Two fans at the top of a camera tower blow warm air backward through a metal sheet. Please design the piece that leads it to the slots in the rear cover.

Take the fans' centre height and the tower's centreline as datum. The fan holes are 76 mm in diameter, 43 mm either side. Nuts 8 mm across stand 2 mm out of the sheet, on a 71.5 mm square round each fan. The cover's slots reach 59 mm either side and run from 8 mm below to 100 mm above the datum. The sheet's flat back is at least 172 mm wide and ends 108 mm above; antennas start 56 mm below. The cover's inner face is 35 mm behind it, and from 79 mm either side it curves forward at R42. Two 7 mm hexagonal posts cross the gap, 75 mm either side and 62 mm up. The cover comes off for service. No load but air; 150 a year.

The fans sit low and the slots high, so one open frame has to surround both. I make it a plain rectangular tube, 172 x 153 mm outside. It fills the sheet's width, reaches up to its end and stops 11 mm above the antennas. With 1.6 mm walls the inside is 168.8 mm wide, which clears the outer fan nuts by 1.7 mm. The cover's posts pass through inside, so the walls need no cut-outs.

It is 33.5 mm deep and stops 1.5 mm short of the cover's flat back, which leaves about 0.9 mm at the sides, where the cover starts to curve. The cover can then come off and go on without rubbing, and the little air that leaks through that gap doesn't matter.

Nothing loads it, so the 1.6 mm edge is enough to bond to the sheet and there are no flanges or screws. At 150 a year a nylon powder print needs no tool. The corners are rounded by 5 mm.

CAD program (build123d, mm):

```python
"""Exhaust duct. Leads the tower fans' air across the gap behind the metal sheet (the spine) to the cover's slots.

x = 0 is the tower's centreline. z is up from the floor, with the fans' centre at z = 1778.
The sheet's back is at y = 163, and the cover lies toward -y.
"""

from build123d import *

WALL = 3
TOWER_BACK = 125
SPINE_Y = 163
DUCT_HALF, DUCT_ENDS, DUCT_WALL, DUCT_GAP = 86, (1733, 1886), 1.6, 1.5


def across_y(y):
    """A sketch plane at this y, with x level and z up; it faces -y, toward the cover."""
    return Plane.XZ.offset(-y)


z0, z1 = DUCT_ENDS
with BuildPart() as part:
    with BuildSketch(across_y(SPINE_Y)):
        with Locations((0, (z0 + z1) / 2)):
            RectangleRounded(2 * DUCT_HALF, z1 - z0, 5)
            RectangleRounded(2 * (DUCT_HALF - DUCT_WALL), z1 - z0 - 2 * DUCT_WALL, 5 - DUCT_WALL, mode=Mode.SUBTRACT)
    extrude(amount=SPINE_Y - TOWER_BACK - WALL - DUCT_GAP)

result = part.part
```
